Eight of these side rails a year go into low steel frames that hold scaffold posts before and after welding. Each runs between two 100 mm square corner posts whose facing sides are 2,900 mm apart, and rests at 1,450 mm from its front end on a 100 mm square leg that stops 100 mm below the frame's top plane, where a 3 mm sheet is welded on. Cross rails, 100 mm square, butt against its inner side at 118, 982, 1,846 and 2,710 mm in one frame, or at 440, 1,345 and 2,250 mm in the other; a full rack of seventeen 20 kg posts puts about 0.7 kN on it at each of the four, indoors and dry.

Corner posts, leg and sheet leave a space 2,900 mm long and 100 mm deep. A 100 mm square tube fills it, so posts, cross rails and rail finish flush, and the sheet lies flat.

The leg halves the span to 1,450 mm. There the cross-rail load at 982 mm, with a little from the one at 118 mm, bends the rail with about 250 N m. A 3.2 mm wall has a section modulus of about 37,000 mm³, so the stress is under 7 N/mm². The size therefore comes from fit and welding, not from strength.

S235 tube is sawn square and welded in. The cross rails sit in different places in the two frames, so the rail has no holes or notches for them and one piece serves both. Its only hole is a 6 mm vent, 25 mm from one end, because welding closes the tube.

The model, in CadQuery:

```python
"""Table rail. It stands on its front end, at z = 0; +Y is up in the frame, so the vent faces the floor."""

import cadquery as cq

TUBE = 100
TUBE_WALL = 3.2
VENT_D = 6
VENT_AT = 25
BAY = 1500
TABLE_LENGTH = 2 * BAY + TUBE

length = TABLE_LENGTH - 2 * TUBE
w = TUBE
h = TUBE
wall = TUBE_WALL

bore = (
    cq.Workplane("XY")
    .rect(w - 2 * wall, h - 2 * wall)
    .extrude(length)
    .edges("|Z")
    .fillet(wall)
)
vent = (
    cq.Workplane("XZ", origin=(0, -h / 2, VENT_AT))
    .circle(VENT_D / 2)
    .extrude(-wall)
)
tube = (
    cq.Workplane("XY")
    .rect(w, h)
    .extrude(length)
    .edges("|Z")
    .fillet(2 * wall)
    .cut(bore)
    .cut(vent)
)

result = tube
```
